An 11.6 kg drone battery is lowered by hand into its bay. This post guides its front end and houses the latch that holds it, even if the aircraft tips over (114 N upward).

Datum: the battery's end face and the deck's top; distances outward and upward, in mm.
- The battery's rib is 20 wide and projects 6.
- Deck screws from below: M5 at 23, M4 at 56.
- The roof rests on top at height 131, with an M4 screw at 56.
- Latch bolt: 20 wide, 11 high, 42 long, underside at height 116. It slides outward by 6.5, and is put in and worked from above. A 3 mm cross pin at 15 out and 121.5 up limits it. Its 6 mm spring ends at 51.
- The post at the other end guides a 36 wide rib; share tooling with it.
- Rain.
- 200 a year.

Rib, screws and latch all line up along one upright profile, so I extrude it in 6063-T6 and saw it to 131 mm. The lips beside the groove are 44 mm wide overall. That is enough for a 36 mm rib as well, so the other end's post can come from the same die.

The groove is 20.8 mm wide and its floor lies 6.4 mm out from the battery's end face, so it clears the rib by 0.4 mm. Over the top 10 mm it flares by 2 mm a side, to catch a heavy battery lowered by hand.

Screw ports run the whole length at core size and only need tapping at the ends. From 116 mm up, a way 20.8 mm wide is milled for the latch bolt, open at the top. The rear column, 10 × 12 mm, backs the spring in a shallow seat and takes the roof screw. Side walls of 2.6 mm hold the cross pin.

The model, in FreeCAD:

```python
"""Pack guide. The deck's top lies at z = 33, and y runs outward from the battery's end face."""

import FreeCAD as App
import Part
from FreeCAD import Vector

SHELL_WALL = 2
ROOF_Z = 166
PLATE_T, BEAM = 3, (20, 60, 2)
FLOOR_TOP, DECK_LOW = -BEAM[1] / 2, BEAM[1] / 2
DECK_TOP = DECK_LOW + PLATE_T
CROSS_Y = 178
PACK_L = 310
TUB_H = 175.5
PACK_WALL = 2.5
PACK_RIB = (20, 6)
KEY_RIB = 36
GUIDE_FLARE = (2, 10)
GUIDE_WALL = 2.6
GUIDE_CHEEK = 38
GUIDE_POST = (10, 12)
ROOF_SCREW_Y = 56
SLIDE = 0.4
BOLT_LENGTH = 42
BOLT_H = 11
BOLT_PIN_Y = 15
SPRING_D = 6
SPRING_FITTED = 18
PITCH = {4: 0.7, 5: 0.8}
X, Y, Z = Vector(1, 0, 0), Vector(0, 1, 0), Vector(0, 0, 1)

RIB_TOP = TUB_H + PACK_WALL
GUIDE_TOP, GUIDE_W = ROOF_Z - SHELL_WALL, PACK_RIB[0] + 2 * (SLIDE + GUIDE_WALL)
BOLT_LOW = FLOOR_TOP + RIB_TOP + 1
BOLT_MID = BOLT_LOW + BOLT_H / 2
SPRING_SEAT, GUIDE_BOLT_Y = BOLT_LENGTH - 9, CROSS_Y - PACK_L / 2
BOLT_WAY_END = SPRING_SEAT + SPRING_FITTED - 2


def drilled(at, along, d, depth):
    return Part.makeCylinder(d / 2, depth + 1, at - along, along)


def block(width, start, end, low=DECK_TOP, high=GUIDE_TOP):
    """A box centred on x = 0, from start to end in y."""
    return Part.makeBox(width, end - start, high - low, Vector(-width / 2, start, low))


def upright_edges(shape):
    return [e for e in shape.Edges if e.BoundBox.ZLength > 1 and e.BoundBox.XLength < 0.01 and e.BoundBox.YLength < 0.01]


GUIDE_HOLES = [
    drilled(Vector(0, GUIDE_BOLT_Y, DECK_TOP), Z, 5, 20),
    drilled(Vector(0, ROOF_SCREW_Y, DECK_TOP), Z, 4, 11),
    drilled(Vector(0, ROOF_SCREW_Y, GUIDE_TOP), Z * -1, 4, 9),
]
BOLT_HOLES = [
    drilled(Vector(GUIDE_W / 2, BOLT_PIN_Y, BOLT_MID), X * -1, 3, GUIDE_W + 1),
    drilled(Vector(0, BOLT_WAY_END, BOLT_MID), Y, SPRING_D + 0.8, 2),
]


def guide_body():
    """Its y runs away from the pack's end. The screw ports have the taps' core sizes."""
    groove = PACK_RIB[1] + SLIDE
    height = GUIDE_TOP - DECK_TOP
    lips_w = KEY_RIB + 2 * (SLIDE + GUIDE_WALL + 1)

    body = block(GUIDE_W, SLIDE, GUIDE_CHEEK)
    body = body.fuse(block(lips_w, SLIDE, groove + GUIDE_WALL)).removeSplitter()  # lips, thick enough for either groove
    corners = [
        e for e in upright_edges(body)
        if abs(e.CenterOfMass.x) > lips_w / 2 - 0.1 or e.CenterOfMass.y > GUIDE_CHEEK - 0.1
    ]
    body = body.makeFillet(1, corners)

    back = block(GUIDE_W - 2 * GUIDE_WALL, groove + GUIDE_WALL, groove + GUIDE_WALL + 2 * GUIDE_CHEEK, DECK_TOP - 1, GUIDE_TOP + 1)
    body = body.cut(back.makeFillet(0.5, upright_edges(back)))

    web = block(GUIDE_WALL, groove + 1, BOLT_WAY_END + 1)
    port = Part.makeCylinder(5, height, Vector(0, GUIDE_BOLT_Y, DECK_TOP))
    post = block(GUIDE_POST[0], BOLT_WAY_END, BOLT_WAY_END + GUIDE_POST[1])
    post = post.makeFillet(1, upright_edges(post))
    body = body.multiFuse([web, port, post]).removeSplitter()

    cores = [
        Part.makeCylinder((thread - PITCH[thread]) / 2, height + 2, Vector(0, y, DECK_TOP - 1))
        for thread, y in ((5, GUIDE_BOLT_Y), (4, ROOF_SCREW_Y))
    ]
    return body.cut(cores)


def groove_wall(rib):
    """One side of the groove for that rib, as (z, x), flared at the top."""
    half, (run, rise) = rib / 2 + SLIDE, GUIDE_FLARE
    return [(DECK_TOP - rise, half), (GUIDE_TOP - rise, half), (GUIDE_TOP + rise, half + 2 * run)]


def guide(rib):
    wall = groove_wall(rib)
    points = [Vector(x, 0, z) for z, x in wall] + [Vector(-x, 0, z) for z, x in wall[::-1]]
    groove = Part.Face(Part.makePolygon(points + points[:1])).extrude(Y * (PACK_RIB[1] + SLIDE))
    return guide_body().cut(groove).cut(GUIDE_HOLES)


def make_pack_guide():
    bolt_way = block(GUIDE_W - 2 * GUIDE_WALL, -8, BOLT_WAY_END, BOLT_LOW, GUIDE_TOP + 1)
    return guide(PACK_RIB[0]).cut(bolt_way).cut(BOLT_HOLES).removeSplitter()


result = make_pack_guide()
Part.show(result)
```
